In a hand controller's shoulder, a hollow sleeve turns the elbow's crank, while the upper arm's own shaft turns inside it. Distances run outward from the inner face of the housing's 25 × 37 × 7 bearing, which carries the sleeve.

- Drive: a pinion of 14 teeth, module 0.5, shift +0.3, centres 31.5, teeth from -7.5 to -0.5, ratio 8:1. The sleeve's own teeth also turn a sensor's gear of 20 teeth, shift +0.3, centres 33, teeth from -5.5 to -2.5. Another wheel turns at -8.
- Crank: 25 mm bore, from 9.5 to 21.5, clocked by a 3 mm key and clamped by an M25 × 0.75 ring nut, 3.5 thick. A 2.5 mm spacer parts it from the bearing.
- Inner shaft: 12 mm journals, with a spacer 14.8 mm across between its bearings. These are 12 × 21 × 5, good for 1040 N static each. Near the outer end it pushes with up to 1.72 kN.
- Beyond the crank, the arm leaves a 27 mm recess to 31.5.

Peak torque 9.2 N m. Make 30 a year.

Wheel and sleeve are one piece of 42CrMo4, so no joint between them has to carry 9.2 N m. It is turned and hobbed, its 112 teeth are hardened, and the journals and bearing seats are ground afterwards.

The push of 1.72 kN is more than one small bearing stands, so the outer end has a seat 10 mm long for two side by side, at 860 N each. The third sits under the wheel. Between them the bore narrows to 17.5 mm, which gives both seats a shoulder and clears the shaft's spacer.

Outside, a 28.6 mm collar meets the housing bearing's inner ring. The journal is 25 mm there and 24.98 under the crank, which slides on. The thread runs to the end, at 30.5. At its relief the wall over the bearing seat is thinnest, 1.4 mm. The keyseat is 8 mm long and 1.8 deep, and leaves 1.95 mm.

Nine 8.5 mm holes in the wheel's web save about 24 g.

The model, in CadQuery:

```python
"""Elbow sleeve. Its axis is z, and +z points outward. The inner face of the housing's bearing, from which the brief measures, lies at z = 27.5 (DRUM_FLOOR)."""

import math
import cadquery as cq

BEARINGS = {6805: (25, 37, 7), 6801: (12, 21, 5)}
FINE = 0.75  # pitch of the fine threads
KEY, KEY_DEPTH, CRANK_KEY = 3, 1.8, 8  # DIN 6885 A
MODULE_2 = 0.5
BACKLASH = 0.03
MAIN_TEETH = 112
SHIFT = -0.3  # profile shift
BEARING_PRESS = 0.01
SLIP = 0.02
DRUM_FLOOR = 27.5
ELBOW_WHEEL = (20.5, 26.5)
CRANK_KEY_X = 42.5
CRANK_NUT_X = 49
SLEEVE_END = 58


def polar(radius, angle):
    return radius * math.cos(math.radians(angle)), radius * math.sin(math.radians(angle))


MAIN_TIP = MODULE_2 * (MAIN_TEETH / 2 + 1 + SHIFT)
MAIN_ROOT = MAIN_TIP - 2.25 * MODULE_2
RIM = MAIN_ROOT - 0.3


def toothed_ring(inner, z0, z1):
    """Involute teeth of 20 degrees, with a tooth on +x."""
    pitch = MODULE_2 * MAIN_TEETH / 2
    base = pitch * math.cos(math.radians(20))
    thickness = MODULE_2 * (math.pi / 2 + 2 * SHIFT * math.tan(math.radians(20))) - BACKLASH

    def involute(r):
        a = math.acos(base / r)
        return math.tan(a) - a

    def half(r):
        return math.degrees(thickness / (2 * pitch) + involute(pitch) - involute(r))

    ring = cq.Workplane("XY", origin=(0, 0, z0)).circle(inner)
    for k in range(MAIN_TEETH):
        middle = 360 * k / MAIN_TEETH
        rise, fall = (
            [polar(r, middle + s * half(r)) for r in (MAIN_ROOT, (MAIN_ROOT + MAIN_TIP) / 2, MAIN_TIP)]
            for s in (-1, 1)
        )
        ring = ring.lineTo(*rise[0]) if k else ring.moveTo(*rise[0])
        ring = (
            ring.threePointArc(rise[1], rise[2])
            .threePointArc(polar(MAIN_TIP, middle), fall[2])
            .threePointArc(fall[1], fall[0])
        )
    return ring.close().extrude(z1 - z0, combine=False)


SLEEVE_SEAT = round(BEARINGS[6801][1] - BEARING_PRESS, 2) / 2  # N7
SLEEVE_SHOULDER = 28.6 / 2  # for the 6805
SLEEVE_BEARINGS, SLEEVE_THREAD = (ELBOW_WHEEL[0], SLEEVE_END - 10, SLEEVE_END - 5), CRANK_NUT_X - 1.7  # the last two bearings, side by side, take the inner shaft's push
JOURNAL = BEARINGS[6805][0] / 2
JOURNAL_END = DRUM_FLOOR + BEARINGS[6805][2]
THREAD_ROOT = JOURNAL - 0.8 * FINE
RELIEF = SLEEVE_THREAD + 1.5
THREAD_CHAMFER, SEAT_CHAMFER = 0.7 * FINE, 0.3

left, right, _ = SLEEVE_BEARINGS
section = [
    (SLEEVE_SEAT, left + SEAT_CHAMFER),
    (SLEEVE_SEAT + SEAT_CHAMFER, left),
    (RIM, left),
    (RIM, ELBOW_WHEEL[1]),
    (SLEEVE_SHOULDER, ELBOW_WHEEL[1]),
    (SLEEVE_SHOULDER, DRUM_FLOOR),
    # journals for its bearing and for the crank
    (JOURNAL, DRUM_FLOOR),
    (JOURNAL, JOURNAL_END),
    (JOURNAL - SLIP / 2, JOURNAL_END),
    (JOURNAL - SLIP / 2, SLEEVE_THREAD),
    # relief, thread and chamfer
    (THREAD_ROOT, SLEEVE_THREAD),
    (THREAD_ROOT, RELIEF),
    (JOURNAL, RELIEF),
    (JOURNAL, SLEEVE_END - THREAD_CHAMFER),
    (JOURNAL - THREAD_CHAMFER, SLEEVE_END),
    # bore
    (SLEEVE_SEAT + SEAT_CHAMFER, SLEEVE_END),
    (SLEEVE_SEAT, SLEEVE_END - SEAT_CHAMFER),
    (SLEEVE_SEAT, right),
    (8.75, right),
    (8.75, left + 5),
    (SLEEVE_SEAT, left + 5),
]

sleeve = cq.Workplane("XZ").polyline(section).close().revolve(360, (0, 0, 0), (0, 1, 0))
sleeve = sleeve.union(toothed_ring(RIM - 1, *ELBOW_WHEEL))

holes = (
    cq.Workplane("XY", origin=(0, 0, ELBOW_WHEEL[0]))
    .polarArray(20.5, 0, 360, 9)
    .circle(8.5 / 2)
    .extrude(ELBOW_WHEEL[1] - ELBOW_WHEEL[0])
)
keyseat = (
    cq.Workplane("YZ", origin=(JOURNAL - KEY_DEPTH, 0, CRANK_KEY_X))
    .slot2D(CRANK_KEY, KEY, 90)
    .extrude(KEY)
)

result = sleeve.cut(holes).cut(keyseat)
```
